- Closes the underside of a hose-proof servo (IP66) over its circuit board.
- Datum: the joint face, at the centre of the outline; depths go down.
- Case above: 30 × 65 mm, corner radius 2.8 mm, with a recess 26.5 × 61.5 mm and 1.5 mm deep.
- Joint seal: 0.8 mm round cord, centred 1.05 mm inside the outline.
- Four screws, 2.5 × 35 mm, at x ±12, y ±29.5, heads 5 × 2.4 mm, each with an O-ring of 0.6 mm cord. They must reach at least 27 mm above the joint.
- Motor: a round can 24.4 mm across, centred at y 9.1, reaches 5.3 mm below the joint.
- Board: 23.4 mm wide, from y −29.2 to 14.5, cut out to a radius of 4.6 mm round the two screws at −y; underside 7.3 mm down. Its free end, at y −27.3, hangs on two pegs at x ±5.2 that reach 0.4 mm through it, and must not slip off.
- Lead: a rubber grommet at the −y end, centred 2.2 mm down, with a neck 7.2 × 3.7 mm and 2.7 mm long.
- Room: 11 mm below the joint, screw heads included.
- Injection tools open straight. 50,000 a year.

A shallow tray with many small features is a moulding; PA6-GF30 holds the screw load. It is 9.6 mm deep with a 1.3 mm floor, and its walls have 1° of draft.

A groove 0.6 mm deep squeezes the seal by a quarter. A 0.8 mm lip forms its inner wall and rises 1.4 mm into the case to centre the cover. The lip is left out at the corners, where the screws pass.

The screws run inside the seal, so each head seats on an O-ring in a gland 0.45 mm deep. The heads sit in corner notches, 7.6 mm below the joint, so a 35 mm screw reaches 27.4 mm above it. The heads stand 0.4 mm below the floor.

The grommet's notch is 6.3 mm wide, to squeeze the neck, and open at the rim, so it needs no side core. A 3 mm rest ends 0.2 mm under the board, less than the pegs' 0.4 mm, so the board stays on them.

The model, in FreeCAD:

```python
"""Bottom cover."""

import math

import FreeCAD as App
import Part
from FreeCAD import Vector

LENGTH, WIDTH, CORNER_R = 65, 30, 2.8
BASE_Z, LOWER_SEAM, UPPER_SEAM = 0.4, 10, 29  # above the table on which the servo's screw heads stand
LEAD_IN = 0.3
SCREW_INSET = 3
CASE_SCREWS = [(sx * (WIDTH / 2 - SCREW_INSET), sy * (LENGTH / 2 - SCREW_INSET)) for sy in (-1, 1) for sx in (-1, 1)]
SCREW_D, SCREW_HEAD_H, SCREW_CLEAR, SCREW_CORD = 2.5, 2.4, 2.7, 0.6  # cord: of the O-ring under its head
HEAD_GLAND_W, HEAD_GLAND = 1.25, 0.75  # width and depth of that ring's gland, in cords
SEAL_DEPTH = 0.6
SEAL_LAND, SEAL_GROOVE = 0.6, 1.15  # from the outside in
SPIGOT = SEAL_LAND + SEAL_GROOVE  # inset of the case's recess, which centres the cover
FIT = 0.05  # play a side of a spigot
DECK_BOTTOM = -3.3
END_PLAY = 0.1
BLEND = 0.4
LOWER_RECESS = 1.5
TRAY_H, TRAY_DRAFT, TRAY_EDGE_R = LOWER_SEAM - BASE_Z, 1, 0.8
TRAY_FLOOR, LIP_T = 1.3, 0.8
NOTCH_R = 2.7  # corner notches round the screw heads
REST_Y, REST_D, REST_PLAY = -27.3, 3, 0.2  # keeps the board on its pegs
MOTOR_L = 21
REAR_BOSS_H = 1
BOARD_T = 1
BOARD_Z = UPPER_SEAM + DECK_BOTTOM - MOTOR_L - REAR_BOSS_H - BOARD_T
LEAD_Z = 7.8
GROMMET_NOTCH = (6.3, 3.2)


def outline(inset=0):
    """Width, length and corner radius of the case's outline, so far inside it."""
    return WIDTH - 2 * inset, LENGTH - 2 * inset, max(CORNER_R - inset, 1)


def draft(height):
    """Inset of a drafted wall over a height."""
    return height * math.tan(math.radians(TRAY_DRAFT))


def rectangle(width, length, z):
    x, y = width / 2, length / 2
    return Part.makePolygon([Vector(-x, -y, z), Vector(x, -y, z), Vector(x, y, z), Vector(-x, y, z), Vector(-x, -y, z)])


def rounded_rectangle(width, length, r, center=Vector(0, 0, 0)):
    x, y = width / 2, length / 2
    k = r * (1 - math.sqrt(0.5))
    edges = [
        Part.LineSegment(Vector(-x + r, -y, 0), Vector(x - r, -y, 0)),
        Part.Arc(Vector(x - r, -y, 0), Vector(x - k, -y + k, 0), Vector(x, -y + r, 0)),
        Part.LineSegment(Vector(x, -y + r, 0), Vector(x, y - r, 0)),
        Part.Arc(Vector(x, y - r, 0), Vector(x - k, y - k, 0), Vector(x - r, y, 0)),
        Part.LineSegment(Vector(x - r, y, 0), Vector(-x + r, y, 0)),
        Part.Arc(Vector(-x + r, y, 0), Vector(-x + k, y - k, 0), Vector(-x, y - r, 0)),
        Part.LineSegment(Vector(-x, y - r, 0), Vector(-x, -y + r, 0)),
        Part.Arc(Vector(-x, -y + r, 0), Vector(-x + k, -y + k, 0), Vector(-x + r, -y, 0)),
    ]
    return Part.Wire([e.toShape() for e in edges]).translated(center)


def block(width, length, height, x, y, z):
    """Box centred on x and y, standing on z."""
    return Part.makeBox(width, length, height, Vector(x - width / 2, y - length / 2, z))


TRAY_WALL = SPIGOT + FIT + LIP_T
NOTCH_Z = SCREW_HEAD_H - LOWER_SEAM


def bottom_cover_skin():
    top = rounded_rectangle(*outline())
    bottom = rounded_rectangle(*outline(draft(TRAY_H)), Vector(0, 0, -TRAY_H))
    skin = Part.makeLoft([top, bottom], True, True)
    skin = skin.makeFillet(TRAY_EDGE_R, [e for e in skin.Edges if e.CenterOfMass.z < -TRAY_H + 0.01])

    notches = []
    for x, y in CASE_SCREWS:
        center = Vector(x + math.copysign(NOTCH_R, x), y + math.copysign(NOTCH_R, y), NOTCH_Z)
        profile = Part.Face(rounded_rectangle(4 * NOTCH_R, 4 * NOTCH_R, NOTCH_R, center))
        notches.append(profile.extrude(Vector(0, 0, -TRAY_H)))
    skin = skin.cut(notches)

    # The notches' outer rims, without the upright edges inside the notches
    rims = []
    for e in skin.Edges:
        c = e.CenterOfMass
        upright = e.BoundBox.ZLength > 0.9 * (TRAY_H + NOTCH_Z)
        if c.z < NOTCH_Z - 0.01 and abs(c.x) > 1 and abs(c.y) > 1 and not upright:
            rims.append(e)
    skin = skin.makeFillet(BLEND, rims)

    gland_r = SCREW_D / 2 + HEAD_GLAND_W * SCREW_CORD
    return skin.cut([Part.makeCylinder(gland_r, HEAD_GLAND * SCREW_CORD, Vector(x, y, NOTCH_Z)) for x, y in CASE_SCREWS])


skin, floor, board = bottom_cover_skin(), TRAY_FLOOR - TRAY_H, BOARD_Z - LOWER_SEAM

# Seal groove and centring lip
groove = Part.Face(rounded_rectangle(*outline(SEAL_LAND))).extrude(Vector(0, 0, -SEAL_DEPTH))
cover = skin.cut(groove)
lip_h = SEAL_DEPTH + LOWER_RECESS - END_PLAY
lip = block(*outline(SPIGOT + FIT)[:2], lip_h, 0, 0, -SEAL_DEPTH)
lip = lip.cut(
    [block(*outline(TRAY_WALL)[:2], lip_h, 0, 0, -SEAL_DEPTH)]
    + [block(2 * SCREW_INSET, 2 * SCREW_INSET, lip_h, x, y, -SEAL_DEPTH) for x, y in CASE_SCREWS]
)
tips = [e for e in lip.Edges if e.BoundBox.ZMin > lip_h - SEAL_DEPTH - 0.01]
lip = lip.makeChamfer(
    LEAD_IN,
    [e for e in tips if min(WIDTH / 2 - abs(e.CenterOfMass.x), LENGTH / 2 - abs(e.CenterOfMass.y)) < SPIGOT + 2 * FIT],
)
cover = cover.fuse(lip).removeSplitter()

# The hollow, with a boss over each screw head
hollow = Part.makeLoft(
    [
        rectangle(*outline(TRAY_WALL)[:2], -SEAL_DEPTH),
        rectangle(*outline(TRAY_WALL + draft(-SEAL_DEPTH - floor))[:2], floor),
    ],
    True,
    True,
)
cover = cover.cut(hollow)
for radius, bottom, top in [(NOTCH_R + TRAY_FLOOR, floor, NOTCH_Z + TRAY_FLOOR), (NOTCH_R + 0.1, NOTCH_Z + TRAY_FLOOR, -SEAL_DEPTH)]:
    height = top - bottom
    bounds = block(*outline(SPIGOT)[:2], TRAY_H, 0, 0, bottom)
    bosses = [
        Part.makeCone(radius, radius - draft(height), height, Vector(x, y, bottom)).common(skin).common(bounds)
        for x, y in CASE_SCREWS
    ]
    cover = cover.fuse(bosses).removeSplitter()
cover = cover.cut([Part.makeCylinder(SCREW_CLEAR / 2, 2 * TRAY_H, Vector(x, y, -1.5 * TRAY_H)) for x, y in CASE_SCREWS])

# Rest under the board's free end
rest = Part.makeCylinder(REST_D / 2, board - REST_PLAY - floor, Vector(0, REST_Y, floor))
cover = cover.fuse(rest).removeSplitter()

# Notch for the grommet
notch_z = LEAD_Z - GROMMET_NOTCH[1] / 2 - LOWER_SEAM
cover = cover.cut(block(GROMMET_NOTCH[0], 4 * TRAY_WALL, TRAY_H, 0, -LENGTH / 2, notch_z))

result = cover
Part.show(result)
```
